- In a slide stainer, a rinse vessel hangs in a slot in the deck. This part holds down one long side of it, and must leave the vessel at the next station free to be lifted out.
- Datum: axis of an M4 thread in the deck, between the two stations.
- Seat: top of an 8 mm sleeve, 3 mm above the deck. The screw's head is 8 mm wide.
- Held vessel: rim top also 3 mm above the deck, edge 8.7 mm from the axis and turned 7.5°. It can shift 0.75 mm sideways.
- Free vessel: rim edge 8.6 mm from the axis on the other side, turned 7.5° the other way, 10 mm high, with the same play.
- If a rack jams while being raised, the lift pulls the vessel up with at most 408 N, half of it on this side.
- Water, alcohols, xylene; wiped by hand.
- Two per machine: 300 a year.

Seat and rim are at the same height, so a flat piece does the job. It is laser-cut from 1.5 mm stainless 304, which stands the water and solvents without a coating, and tumbled because hands wipe over it.

- The toe reaches 10.5 mm from the screw. At its middle it covers the rim by about 1.7 mm, and by 1 mm when the vessel has shifted away.
- The tail is only 4.5 mm long. It covers the 8 mm sleeve and stays at least 2.2 mm from the free vessel's rim, which can rise straight past it.
- The clip is 19 mm wide. In a jam, the rim's edge pushes up at most 5.4 mm beyond the screw head: 204 x 5.4 / (19 x 1.5² / 6) = 155 MPa, below 304's yield of about 205 MPa.
- One 4.5 mm hole takes the M4 screw. Corners have a 1 mm radius.

CAD program (build123d, mm):

```python
"""End clip."""

from build123d import *

CUT = Mode.SUBTRACT
CLEAR = {2.5: 2.7, 3: 3.4, 4: 4.5, 5: 5.5, 6: 6.6}  # clearance holes
END_CLIP_W = 19
CLIP_TOE = 10.5
CLIP_TAIL = 4.5
CLIP_T = 1.5


def holes(points, d):
    """Round holes in the sketch that is being drawn."""
    with Locations(*points):
        Circle(d / 2, mode=CUT)


width = END_CLIP_W
tail = CLIP_TAIL

with BuildPart() as p:
    with BuildSketch():
        with Locations((0, (CLIP_TOE - tail) / 2)):
            RectangleRounded(width, CLIP_TOE + tail, 1)
        holes([(0, 0)], CLEAR[4])
    extrude(amount=CLIP_T)

result = p.part
```
